This shell is a toy robot's right forearm and, when open, a car ramp. It swings 119.5° at the elbow. 100,000 a year; 850 mm drops.

Datum: elbow axis; x outboard from the track's middle, y toward the wrist, z toward the open side.
- Upper arm: ±24 wide, with 10.4 mm pivot journals outside it. Its floor, 13.3 mm below the axis, stops the open arm. Folded, the shell rests on 4 mm studs centred at (y, z) = (9.7, 18.6).
- Push rod: 4.8 mm journal at (8.9, 4.3), inboard, 60 N at worst.
- Wrist axis at y = 133. The palm's discs start at x = ±24 and turn on caps, each held to this shell by a 2.3 mm screw on the axis.
- Hand cover: 2 × 50 mm steel pin at (95, -17).
- Liner: 3 mm pegs at y = 52 and 82.
- Canopy: 5 mm studs at (37, 6) and (96, 4.5).
- Side covers: 2.3 mm screws at (27, 5).
- Cars are 32 mm wide. Inboard, the head begins at x = -49.

The forearm is an open trough in ABS, about 1.6 mm thick except beside the elbow drum and at the wrist. One core forms the trough. The pivots, pin and stud holes all lie across it, so two side cores form the flanks.

At the elbow a 34 mm drum ends in two cheeks from x = 24.4 to 28. They are cored, leaving a full-thickness hub of 12.7 mm round the 10.7 mm pivot hole. The rod's hole goes through the thinner floor, where 60 N gives about 7 MPa. The drum's rim is the open stop and the edge of the side wall the folded one, so neither needs an extra piece.

Between the drum and y = 21 the side walls reach from about x = 24.5 to 29.5. Solid, that would be 5 mm, three times the common wall, and it would sink and hold up the moulding cycle. So the side cores hollow these places from outside to x = 26.3, like the cheeks, with 1.6 mm left round each pocket so that the edge still meets the studs. Toward the drum, its 1.8 mm rim is the pocket's wall. The corner below each pocket keeps about 3.5 mm, as a core that draws sideways can't follow the slanting underside. Cooling time goes with the square of the thickness, so this corner needs half that of 5 mm, but it is the place to look for sink on the first mouldings.

At the wrist two ears, x = 21.3 to 23.6, fit inside the palm's discs. Their inner bosses leave over 37 mm for the car, and wedges lead it past them. Solid wedges and bosses would make the ears up to 4.7 mm thick, which would sink and hold up the cycle as well. The side cores hollow them too from outside, with 1.6 mm left toward the car and round each pocket, and 8 mm left whole round each screw, where the cap bears. About 3 mm remains beside the screws and under the pockets. A web joins the ears and stops the palm. The floor is open beyond y = 98 for the hand cover. The ribs and slots outside are decoration.

CAD program (FreeCAD, mm):

```python
"""Right forearm."""

import math
import FreeCAD as App
import Part
from FreeCAD import Vector


def rect(a0, a1, b0, b1, radius=0):
    return [(a0, b0, radius), (a1, b0, radius), (a1, b1, radius), (a0, b1, radius)]


WALL = 1.8
RIB_DRAFT = 0.6  # ribs, bosses and bores
CREASE = 4
PLAY = 0.3  # on the diameter of a moulded journal
SIDE = App.Placement(Vector(0, 0, 0), App.Rotation(Vector(1, 1, 1), 120))  # draws in y and z, normal +x
FRONT = App.Placement(Vector(0, 0, 0), App.Rotation(Vector(1, 0, 0), 90))  # draws in x and z, normal -y
TOP = App.Placement()
SMALL_PILOT = 1.8
SMALL_POST_D = 4.6
PIN_TIGHT = 1.98
TRACK_SLOPE = 45
FOREARM_LEAN = 15.5
FOREARM = 133
WRIST_FOLD = 96
FLOOR = -11.5
ELBOW_CRANK = (9.9, 35)  # radius, and angle from the upper arm's track when folded
ROD_JOURNAL = 4.8
DRUM_D, CHEEK_X, FOREARM_HALF, FOREARM_TOP = 34, (24.4, 28), 29.5, 24
FOREARM_HULL = [(17, 7, -17.3), (FOREARM_HALF, 6.5, -12), (21, 37, -19.8), (FOREARM_HALF, 37, -13.5), (20, 76, -21.5), (FOREARM_HALF, 76, -14.5),
    (21.3, 97.7, -21.7), (FOREARM_HALF, 98, -15.5)]
CUFF = [(28.9, 90, -15.6), (28.9, 98, -15.6), (28.9, 118.7, -13.6), (28.9, 119, 0)]
FOREARM_SIDE = [(0, -30), (0, 9), (15, 20), (58, 20), (70, 9), (111.8, 9), (112, 14.5), (118.7, 14.5), (119.4, -30)]
RIBS, RIB_PITCH, RIB_FROM = 5, 7, (37, 14.5)
FOREARM_SLOTS, FOREARM_MARK = [77, 89], [(3, 17), (0, 23)]
CUFF_DOTS, SIDE_MARK = [(104, 5.5), (110, 5.5), (109, 0)], [(50, -2), (58, -2), (53, -6)]
EAR_X, EAR_D, EAR_BOSS = (21.3, 23.6), 19, 18.9
WRIST_STOP = (129.5, 135.85, -12.6, -11.15)  # y and z of the web between the ears, which stops the open palm
WRIST_LEAD_IN = 119  # where the wedges before the wrist's bosses start
WRIST_CORE = [(121, -8.8), (131.1, -8.8), (131.1, -11), (133.6, -11), (133.6, -0.1), (121, -0.1)]  # the pocket behind wedge and boss
WRIST_CORE_PLAN = [(22.9, 120), (20.6, 131.5), (20.6, 135), (26, 135), (26, 120)]  # its floor runs along the wedge
WRIST_SEAT = 8.1  # left whole round the screw, for the cap
CAP_JOURNAL = 10.4
CHEEK_FLOOR, CHEEK_HUB = 26.3, 12.7  # the cored cheek's face, and its hub
SIDE_CORE = [*FOREARM_SIDE[1:3], (20.6, 20), (21.2, -13.1), (0, -12.6)]  # the side wall beside the drum, cored as deep as the cheek
COVER_SCREW_AT = (27, 5)
COVER_BOSS = 3
CANOPY_STUDS = [(96, 4.5), (37, 6)]
STUD_D = 5
LINER_TOP = [(7, -12.3), (92, -14, 380), (FOREARM, -9)]
LINER_PLAN = [(20.8, 7), (20.8, 45, 80), (25.3, 90, 60), (21, 112, 20), (20.8, WRIST_LEAD_IN), (EAR_BOSS - 0.4, FOREARM - 3), (EAR_BOSS - 0.4, FOREARM)]
LINER_PEGS = [(0, 52), (0, 82)]
FIST_AT = (95, -17)


def tan(degrees):
    return math.tan(math.radians(degrees))


def polar(radius, angle, about=(0, 0)):
    return about[0] + radius * math.cos(math.radians(angle)), about[1] + radius * math.sin(math.radians(angle))


def turned(points, angle, to=(0, 0)):
    """Plane points turned about their origin, which is then moved."""
    return [(*polar(math.hypot(*p[:2]), math.degrees(math.atan2(p[1], p[0])) + angle, to), *p[2:]) for p in points]


def flipped(points):
    return [(-p[0], *p[1:]) for p in reversed(points)]


def both(half):
    """A symmetric outline or set of corners from its right half."""
    return [*half, *flipped([p for p in half if p[0]])]


def slot(a, b, width):
    """An outline with nearly half-round ends about the line from a to b."""
    half = width / 2
    return turned(rect(-half, math.dist(a, b) + half, -half, half, 0.95 * half), math.degrees(math.atan2(b[1] - a[1], b[0] - a[0])), a)


def outline(points, inset=0.0):
    """A closed wire through corners (a, b) or (a, b, radius), moved inward by inset."""
    flat = [Vector(p[0], p[1], 0) for p in points]
    sense = math.copysign(1, sum(a.cross(b).z for a, b in zip(flat, flat[1:] + flat[:1])))
    corners = []
    for k, p in enumerate(flat):
        come, go = (p - flat[k - 1]).normalize(), (flat[(k + 1) % len(flat)] - p).normalize()
        bend = math.atan2(come.cross(go).z, come.dot(go))
        p = p + Vector(0, 0, sense).cross(come + go) * (inset / (1 + come.dot(go)))
        if len(points[k]) > 2 and points[k][2]:
            radius = max(points[k][2] - inset * sense * math.copysign(1, bend), 0.2)
            leg = radius * math.tan(abs(bend) / 2)
            corners.append([p - come * leg, p + (go - come).normalize() * (radius / math.cos(bend / 2) - radius), p + go * leg])
        else:
            corners.append([p])
    edges = []
    for corner, following in zip(corners, corners[1:] + corners[:1]):
        if len(corner) > 1:
            edges.append(Part.Arc(*corner).toShape())
        edges.append(Part.LineSegment(corner[-1], following[0]).toShape())
    return Part.Wire(edges)


def mound(plane, points, levels):
    """A loft of one outline through levels (height, inset) above a plane."""
    wires = [outline(points, inset).translated(Vector(0, 0, height)) for height, inset in levels]
    return Part.makeLoft(wires, True, True).transformed(plane.toMatrix())


def prism(plane, points, start, end, draft=0.0):
    """An outline extruded from start to end; it narrows on the way by the draft angle."""
    if draft:
        return mound(plane, points, [(start, 0), (end, abs(end - start) * tan(draft))])
    face = Part.Face(outline(points)).translated(Vector(0, 0, start))
    return face.extrude(Vector(0, 0, end - start)).transformed(plane.toMatrix())


def block(x0, x1, y0, y1, z0, z1):
    return Part.makeBox(x1 - x0, y1 - y0, z1 - z0, Vector(x0, y0, z0))


def peg(plane, at, d, start, end, draft=0.0):
    """A pin, boss or hole of diameter d at start; it narrows toward end by the draft angle."""
    length, foot, way = abs(end - start), Vector(at[0], at[1], start), Vector(0, 0, end - start)
    if draft:
        body = Part.makeCone(d / 2, d / 2 - length * tan(draft), length, foot, way)
    else:
        body = Part.makeCylinder(d / 2, length, foot, way)
    return body.transformed(plane.toMatrix())


def trimmed(shape, at, normal):
    """What a shape has behind the plane through a point."""
    beyond = Part.makeBox(500, 500, 250, Vector(-250, -250, 0))
    beyond.Placement = App.Placement(at, App.Rotation(Vector(0, 0, 1), normal))
    return shape.cut(beyond)


def hull_faces(points):
    """The faces of the points' convex hull as (area, outward normal, lowest corner), the largest first."""
    faces = []
    for i, a in enumerate(points):
        for j, b in enumerate(points[:i]):
            for c in points[:j]:
                normal = (b - a).cross(c - a)
                if normal.Length < 1e-6:
                    continue
                normal.normalize()
                heights = [normal.dot(p - a) for p in points]
                if max(heights) > 1e-6:
                    normal, heights = normal * -1, [-h for h in heights]
                if max(heights) > 1e-6 or any((normal - face[1]).Length < 1e-6 for face in faces):
                    continue
                corners = [p for p, h in zip(points, heights) if h > -1e-6]
                centre = Vector(0, 0, 0)
                for p in corners:
                    centre = centre + p * (1 / len(corners))
                first = corners[0] - centre
                arms = sorted((p - centre for p in corners), key=lambda v: math.atan2(normal.dot(first.cross(v)), first.dot(v)))
                area = sum(normal.dot(v.cross(w)) for v, w in zip(arms, arms[1:] + arms[:1])) / 2
                faces.append((area, normal, min(corners, key=lambda v: v.z)))
    return sorted(faces, key=lambda face: face[0], reverse=True)


def facet(plane, corners, wall=0.0, draft=0.0):
    """A faceted lump that stands on a parting plane and reaches out to the corners, every face with draft. With wall: the room inside it."""
    local = [plane.inverse().multVec(Vector(*p)) for p in corners]
    points = [Vector(p.x, p.y, z) for p in local for z in (0, p.z)]
    xs, ys, zs = [p.x for p in points], [p.y for p in points], [p.z for p in points]
    lump = block(min(xs) - 9, max(xs) + 9, min(ys) - 9, max(ys) + 9, -1 if wall > 0 else 0, max(zs) + 9)
    normals = []
    for area, normal, root in hull_faces(points):
        if normal.z > -0.5 and all(math.degrees(normal.getAngle(other)) > CREASE for other in normals):
            normals.append(normal)
            if normal.z <= tan(draft):
                normal = Vector(normal.x, normal.y, tan(draft)).normalize()
            lump = trimmed(lump, root - normal * wall, normal)
    return lump.transformed(plane.toMatrix())


def pair(shape):
    # mirror() applies a shape's own placement a second time; a compound round it has none
    return [shape, Part.Compound([shape]).mirror(Vector(0, 0, 0), Vector(1, 0, 0))]


def elbow_crank():
    """The rod's lower pin in the forearm's y and z."""
    return polar(ELBOW_CRANK[0], 90 + FOREARM_LEAN - TRACK_SLOPE - ELBOW_CRANK[1])


def pivot_boss(y, width, foot, face, wall):
    """A round-topped boss inside a side wall, for the screw of a pivot at y"""
    half, lean = width / 2, (width / 2 - foot) * tan(RIB_DRAFT + 0.1)
    side = prism(SIDE, [(y - half - lean, foot), (y + half + lean, foot), (y + half, half + 0.1, half - 0.1), (y - half, half + 0.1, half - 0.1)],
        face - 1, wall)
    return pair(side.common(prism(FRONT, [(face, foot - 1), (wall + 1, foot - 1), (wall + 1, half + 1), (face + lean, half + 1)], 9 - y, -9 - y)))


def lead_in(y, far, face, wall, foot, top):
    """Wedges that turn a car off the walls before it reaches a pair of bosses"""
    return pair(prism(TOP, [(face, y), (wall + 0.5, y), (wall + 0.5, far), (wall + 0.1, far)], foot, top, RIB_DRAFT))


def forearm_plane():
    return App.Placement(Vector(0, 0, FOREARM_TOP), App.Rotation(Vector(1, 0, 0), 180))


def forearm_hull(grow=0.0):
    return facet(forearm_plane(), both(FOREARM_HULL), -grow, 0)


def between(half, y0, y1, low, top=FOREARM_TOP + 1):
    """A drafted channel along a track."""
    return prism(FRONT, both([(half, low), (half + (top - low) * tan(RIB_DRAFT), top)]), -y0, -y1)


def forearm_mouth():
    return between(EAR_X[0], 93, 160, -19.7)


def forearm_room():
    """The trough between the forearm's walls, and on between cheeks and ears. The drum's rim stops the open arm under the upper arm's floor."""
    rim = FLOOR - WALL
    hull, cheeks = facet(forearm_plane(), both(FOREARM_HULL), WALL - 0.2, RIB_DRAFT), between(CHEEK_X[0] - 0.05, -40, 30, -18)
    cuff = facet(forearm_plane(), both([(x + 0.3, y, z - 0.5) for x, y, z in CUFF]), WALL - 0.2, RIB_DRAFT)
    ear_walls = pair(prism(TOP, rect(EAR_X[0] - 0.6, EAR_X[1] + 0.3, 112.2, 125), -20, FOREARM_TOP + 2, RIB_DRAFT))
    drum = peg(SIDE, (0, 0), DRUM_D - 2 * WALL, -30, 30).fuse(
        prism(SIDE, [(-7, rim), (-40, rim), (-40, 30), (23, 30), (23, -9), (9, -9)], -30, 30)).removeSplitter()
    rooms = [trimmed(hull, Vector(0, 21, 0), Vector(0, -1, -0.02)), hull.common(cheeks), drum.common(cheeks),
        between(LINER_PLAN[0][0] + 0.3, 3, 14, -14.1), cuff.cut(ear_walls), forearm_mouth()]
    return rooms[0].multiFuse(rooms[1:]).removeSplitter()


def forearm_holes():
    """All that the side slides pierce."""
    holes = [peg(SIDE, (0, 0), CAP_JOURNAL + PLAY, 24, 29, -RIB_DRAFT), peg(SIDE, COVER_SCREW_AT, SMALL_PILOT, 27, 33), peg(SIDE, FIST_AT, PIN_TIGHT, 21, 31),
        peg(SIDE, (FOREARM, 0), SMALL_PILOT, EAR_BOSS - 1, 25)]
    holes += [peg(SIDE, at, STUD_D + PLAY, 26.5, 31) for at in CANOPY_STUDS]
    return [hole for one in holes for hole in pair(one)] + [peg(SIDE, elbow_crank(), ROD_JOURNAL + 0.25, -24, -29, -RIB_DRAFT)]


def joined(shape, others):
    return shape.multiFuse(others).removeSplitter()


def without(shape, others):
    return shape.cut(others).removeSplitter()


hull, stop = forearm_hull(), turned([(9, 12.6), (20, 12.6), (20, 0), (9, 0)], WRIST_FOLD, (FOREARM, 0))
shell = joined(hull, [facet(forearm_plane(), both(CUFF), 0, 0)]).common(prism(SIDE, FOREARM_SIDE, -40, 40)).removeSplitter()
# five ribs round each edge; slots and a mark on the underside
y, x = RIB_FROM
proud = trimmed(forearm_hull(1.4), Vector(0, 0, -9.5), Vector(0, 0, 1))
for k in range(RIBS):
    low, high = y + k * RIB_PITCH, y + (k + 1) * RIB_PITCH - 1.1
    rib = prism(TOP, [(x - 1.5 + 3 * (k == 0), low), (36, low), (36, high), (x - 1.5 + 3 * (k == RIBS - 1), high)], -9, -24, 3)
    shell = joined(shell, pair(proud.common(rib)))
marks = [prism(TOP, slot((-8, y), (8, y), 3.6), -25, -15) for y in FOREARM_SLOTS] + [prism(TOP, both(FOREARM_MARK), -25, -15)]
core = forearm_hull(-0.45)
shell = without(shell, [mark.cut(core) for mark in marks])
shell = without(shell, [dot for at in CUFF_DOTS for dot in pair(peg(SIDE, at, 2, CUFF[0][0] - 0.4, 31))]
    + pair(prism(SIDE, SIDE_MARK, FOREARM_HALF - 0.4, 31)))
# elbow drum with two grooves, cored cheeks and room for the caps
shell = joined(shell, [peg(SIDE, (0, 0), DRUM_D, -CHEEK_X[1], CHEEK_X[1])])
shell = without(shell, [peg(SIDE, (0, 0), DRUM_D + 1, x - 0.6, x + 0.6).cut(peg(SIDE, (0, 0), DRUM_D - 0.9, x - 1, x + 1)).cut(hull) for x in (-9, 9)])
shell = without(shell, pair(peg(SIDE, (0, 0), DRUM_D + 0.8, CHEEK_X[1], 35)))
shell = without(shell, pair(peg(SIDE, (0, 0), DRUM_D - 2 * WALL, CHEEK_FLOOR, 29).cut(peg(SIDE, (0, 0), CHEEK_HUB, 26, 30))))
# cored side walls between the drum and the trough's thin walls
shell = without(shell, pair(mound(SIDE, SIDE_CORE, [(CHEEK_FLOOR, WALL - 0.15), (FOREARM_HALF + 1, WALL - 0.2)]).cut(
    peg(SIDE, (0, 0), DRUM_D, 26, 31, RIB_DRAFT))))
# wrist ears; the palm's stop
shell = joined(shell, pair(prism(SIDE, [(112.5, -11.5), (FOREARM + EAR_D / 2, -11.5 + 2, 9.3), (FOREARM + EAR_D / 2, EAR_D / 2, 9.3), (112.5, EAR_D / 2)],
    EAR_X[0] - 0.5, EAR_X[1])))
shell = without(shell, [forearm_room(), prism(SIDE, stop, -40, 40)])
shell = joined(shell, pivot_boss(FOREARM, SMALL_POST_D - 0.2, WRIST_STOP[2] + 0.4, EAR_BOSS - 0.1, EAR_X[0] + 0.7))
shell = joined(shell, lead_in(FOREARM - 1.5, WRIST_LEAD_IN - 0.5, EAR_BOSS, EAR_X[0] + 0.1, WRIST_STOP[3] - 0.55, 1.5))
start, end, low, top = WRIST_STOP
shell = joined(shell, [prism(SIDE, [(start, low), (end, low), (end, LINER_TOP[-1][1] - 0.3), (FOREARM + 0.3, LINER_TOP[-1][1] - 0.3), (FOREARM + 0.3, top),
    (start, top)], -22, 22)])
shell = joined(shell, pair(block(EAR_X[0] + 0.2, EAR_X[1], start, end, low, -9.6)))
# cored wedges and bosses
shell = without(shell, pair(prism(SIDE, WRIST_CORE, 25, 20, RIB_DRAFT).cut(peg(SIDE, (FOREARM, 0), WRIST_SEAT, 19, 26, RIB_DRAFT)).common(
    prism(TOP, WRIST_CORE_PLAN, -12, 1))))
# bosses for covers and the fist's pin, sockets for the liner
shell = joined(shell, pair(peg(SIDE, COVER_SCREW_AT, SMALL_POST_D + 0.2, FOREARM_HALF - 0.5, FOREARM_HALF + COVER_BOSS, RIB_DRAFT)))
shell = joined(shell, pair(prism(SIDE, [(FIST_AT[0] - 2.3, -20.5), (FIST_AT[0] + 2.3, -20.5), (FIST_AT[0] + 2.2, -14.7), (FIST_AT[0] - 2.2, -14.7)],
    EAR_X[0] + 0.1, 28).common(forearm_hull(-0.5))))
shell = joined(shell, [peg(TOP, at, 5.6, -22, -15.6, RIB_DRAFT).common(forearm_hull(-1)).cut(peg(TOP, at, 3.1, -18.2, -15)) for at in LINER_PEGS])
shell = without(shell, forearm_holes())

result = shell
Part.show(result)
```
